- Gives a removable service cover something to screw into, behind a thin cabinet wall.
- Wall: 3.42 mm steel with 6.6 mm clearance holes. Cover: 1.9 mm, held by M6 x 12 button screws.
- Datum: the lowest screw. The others on the same side are 267.5 and 535 mm above it, all 12 mm outside the edge of the opening.
- Room: on the tighter side the wall is flat for 28 mm from the opening's edge, then bends.
- Load: the weight of the cover; the screws are undone whenever the belt is serviced.
- Damp air, painted with the cabinet.
- One on each side of the opening: 400 a year.

An M6 x 12 screw has 12 − 1.9 − 3.42 = 6.7 mm left behind the wall. A 6 mm thick strip uses nearly all of it and gives six full turns of thread. The wall itself, if tapped, would give little more than three, which is poor for screws that are undone often.

So the part is a length of 20 x 6 mm mild steel flat bar, sawn to 559 mm, with three M6 holes on its centre line. It runs 12 mm past the end screws. Placed on the screw line, it starts 2 mm back from the opening and ends 6 mm short of the wall's bend, so it lies flat for welding. Bar stock needs no work on its long edges. The threads are masked when the cabinet is powder coated.

The part in FreeCAD (millimetres):

```python
"""Hatch strip. x = 0 is the face against the wall, y = 0 the centre line; z = 0 is the floor, 105 below the lowest screw."""

import FreeCAD as App
import Part
from FreeCAD import Vector

HATCH_Y = (35, 520)
HATCH_Z = (105, 640)
HATCH_SCREWS = [(y, z) for y in (HATCH_Y[0] - 12, HATCH_Y[1] + 12) for z in (HATCH_Z[0], sum(HATCH_Z) / 2, HATCH_Z[1])]

strip = Part.makeBox(6, 20, HATCH_Z[1] - HATCH_Z[0] + 24, Vector(0, -10, HATCH_Z[0] - 12))
holes = [Part.makeCylinder(6 / 2, 8, Vector(-1, 0, z), Vector(1, 0, 0)) for y, z in HATCH_SCREWS[:3]]
strip = strip.cut(holes)

result = strip
Part.show(result)
```
